We need a contact that brings current from a metal tube to an LED strip in a plastic ring; 200,000 a year, two per toy. Take the ring's centre as origin, x along the tube, z square to the ring's plane.

The tube is 3 mm across, on the x axis, and ends at x = 59.8. It is bare between x = 56.7 and 59.8, in a window 3.5 mm wide. The strip stands on edge with its back at x = 64.05, from z = -1.5 to 1.5, and your contact is soldered to that back beforehand. Strip and contact then lie in a channel whose floor is at z = -1.7, and the whole is pushed onto the tube in +z. The way from window to strip is 1.6 mm wide.

Current is 0.16 A at 3.7 V. Tube and ring turn together at 600 rpm. The joint must come apart for repair.

The contact must solder at one end and spring at the other, which suits phosphor bronze, stamped and bent from strip.

Only 0.2 mm lies between the tube's underside and the channel's floor, so the sheet is 0.15 mm thick. A U, open toward +z, slides over the tube from below. Its jaws stand 3 mm apart inside and end 0.5 mm past the tube's middle, so they touch it at its widest and still pull off. Each is bent 4° further in than it sits, to pinch; the model shows them as they sit. The U is 2.4 mm long and 3.3 mm wide over its jaws, inside the 3.5 mm window.

A tail 1.2 mm wide runs along the floor through the 1.6 mm way and turns up against the strip's back as a solder tab. All bends have a 0.45 mm inside radius, three times the sheet.

The model, in FreeCAD:

```python
"""Strip clip."""

import FreeCAD as App
import Part
from FreeCAD import Vector

HOOP_IN = 63
HOOP_H = 5
HOOP_WALL = 0.8
CLIP_X = (57, 59.4)
CLIP_T = 0.15
CLIP_R = 0.45
CLIP_TOP = 0.5
CLIP_TAIL_W = 1.2
STRIP_PLAY = 0.25  # between the channel's inner wall and the strip's back, for the strip doesn't stretch and must lie loose
STRIP_R, CLIP_Z = HOOP_IN + HOOP_WALL + STRIP_PLAY, HOOP_WALL - HOOP_H / 2 + 0.02
SLEEVE_D = 3


def fillet_at(shape, radius, *centres):
    """Fillet the edges that have their middles at the given points."""
    edges = [e for e in shape.Edges if any(e.CenterOfMass.distanceToPoint(c) < 1e-4 for c in centres)]
    return shape.makeFillet(radius, edges)


def make_strip_clip():
    """Drawn as it sits on the tube. Its tab is soldered to the strip's back before the strip goes into the plastic ring."""
    inner, outer = SLEEVE_D / 2, SLEEVE_D / 2 + CLIP_T
    floor, height = CLIP_Z + CLIP_T, CLIP_TOP - CLIP_Z

    length, mid = CLIP_X[1] - CLIP_X[0], (CLIP_X[0] + CLIP_X[1]) / 2
    jaws = Part.makeBox(length, 2 * outer, height, Vector(CLIP_X[0], -outer, CLIP_Z))
    jaws = jaws.cut(Part.makeBox(length, 2 * inner, height - CLIP_T, Vector(CLIP_X[0], -inner, floor)))
    jaws = fillet_at(jaws, CLIP_R, Vector(mid, -inner, floor), Vector(mid, inner, floor))
    jaws = fillet_at(jaws, CLIP_R + CLIP_T, Vector(mid, -outer, CLIP_Z), Vector(mid, outer, CLIP_Z))

    reach = STRIP_R - CLIP_X[1]
    corner = Vector(CLIP_X[1], -CLIP_TAIL_W / 2, CLIP_Z)
    tail = Part.makeBox(reach, CLIP_TAIL_W, height, corner)
    tail = tail.cut(Part.makeBox(reach - CLIP_T, CLIP_TAIL_W, height - CLIP_T, corner + Vector(0, 0, CLIP_T)))
    tail = fillet_at(tail, CLIP_R, Vector(STRIP_R - CLIP_T, 0, floor))
    tail = fillet_at(tail, CLIP_R + CLIP_T, Vector(STRIP_R, 0, CLIP_Z))

    return jaws.fuse(tail)


result = make_strip_clip()
Part.show(result)
```
